A bellows on the back of a glove's finger needs something to push against at the fingertip. This part passes its force into the cloth.

- Datum: the face that the bellows bears on, at the cloth's surface; y toward the fingertip.
- The bellows' axis is 12.4 mm above the cloth. Its 5.4 mm stub, with a soft 5.8 mm barb, passes through the part; a 10 mm cap sits behind. The bellows' shoulder is 9 mm across.
- The cloth is 2 mm neoprene. The part may sink in up to 1 mm and must not be felt by the finger.
- A patch 13 mm wide is bonded over it and sewn to the cloth, from y = 2.5 to 14; stitches run along its edges.
- Thrust up to 19.8 N, pull up to 11.4 N, alternating some 660,000 times.
- Sweat; no sharp edges.
- 100,000 a year.

Bending at the foot decides this part: 19.8 N acts 12.8 mm above the middle of the strip. A strip 6 x 0.8 mm has a section modulus of 0.64 mm³, so the stress is 396 MPa. Hard 301 spring strip has the strength for that and resists sweat. The alternating load is the real test, so samples must be cycled.

It is stamped in one piece: an upright ear and a foot. The ear is an 11 mm ring, wide enough for the bellows' shoulder, with a 5.6 mm eye that passes the stub with 0.2 mm of play. The bend is R3.2 inside, four thicknesses, as hard strip needs. Stamping leaves square edges with a burr on them, which would miss the need for no sharp edges, so the bent tabs are tumbled until every edge, the eye's too, is rounded to at least R0.1. At R0.1 that takes only 0.5% off the strip's section modulus. The program draws the edges square and calls for the tumbling in a note.

The foot sinks 0.8 mm into the cloth and ends at y = 12. Its last 5 mm widen to a 9 mm spade, which keeps it under the patch and still leaves 2 mm to each edge for stitches. The flat, about 63 mm², loads the bond with 0.31 MPa in shear. The thrust also tips the foot: 19.8 N x 12.4 mm is 246 N mm. Over the 9.5 mm from the patch's near edge to the foot's end that makes at least 26 N, which lifts the patch against its seam and presses the foot's end toward the finger. So the samples must be cycled sewn into their cloth, and tried on a hand to find whether the finger feels them.

The part in build123d (millimetres):

```python
"""Fingertip tab. Its stem takes the whole thrust and pull of the bellows.
The foot's underside lies on z = 0, so the cloth's surface is at z = 0.8.
Edges are drawn square: tumble after bending, until all are rounded to at least R0.1."""

from build123d import *

CHAIN_H = 12.4  # axis of the bellows above the cloth
CLIP_W, CLIP_T, EAR_D, EYE_D = 6, 0.8, 11, 5.6  # spring steel strip; the foot lies pressed into the neoprene
CLIP_R = 4 * CLIP_T  # the tightest bend that hard strip takes
EYE_H = CHAIN_H + CLIP_T
TAB_L, TAB_SPADE = 14, (9, 5)  # the spade keeps the tab's foot under its patch


def ear_outline(stem_from):
    """A ring on a stem, about its eye."""
    with BuildSketch(mode=Mode.PRIVATE) as outline:
        Circle(EAR_D / 2)
        Rectangle(CLIP_W, stem_from, align=(Align.CENTER, Align.MAX))
        fillet(outline.vertices().filter_by_position(Axis.Y, -EAR_D / 2, -1), 1)
    return outline.sketch


def ear():
    """An ear with its eye, and its bend from a foot that lies on z = 0; its outer face lies on y = 0."""
    bend = CLIP_R + CLIP_T
    with BuildPart(mode=Mode.PRIVATE) as part:
        with BuildSketch(Plane.XZ):
            with Locations((0, EYE_H)):
                add(ear_outline(EYE_H - bend))
                Circle(EYE_D / 2, mode=Mode.SUBTRACT)
        extrude(amount=-CLIP_T)
        with BuildSketch(Plane.XY.offset(bend)):
            Rectangle(CLIP_W, CLIP_T, align=(Align.CENTER, Align.MIN))
        revolve(axis=Axis((0, bend, bend), (1, 0, 0)), revolution_arc=90)
    return part.part


def tab_foot():
    end = TAB_L - 2
    with BuildSketch(mode=Mode.PRIVATE) as foot:
        with Locations((0, end)):
            Rectangle(CLIP_W, end - CLIP_R - CLIP_T, align=(Align.CENTER, Align.MAX))
            Rectangle(*TAB_SPADE, align=(Align.CENTER, Align.MAX))
        fillet(foot.vertices().filter_by_position(Axis.Y, end - TAB_SPADE[1] - 0.1, end + 0.1), 0.7)
    return foot.sketch


with BuildPart() as tab:
    extrude(tab_foot(), CLIP_T, dir=(0, 0, 1))
    add(ear())

result = tab.part
```
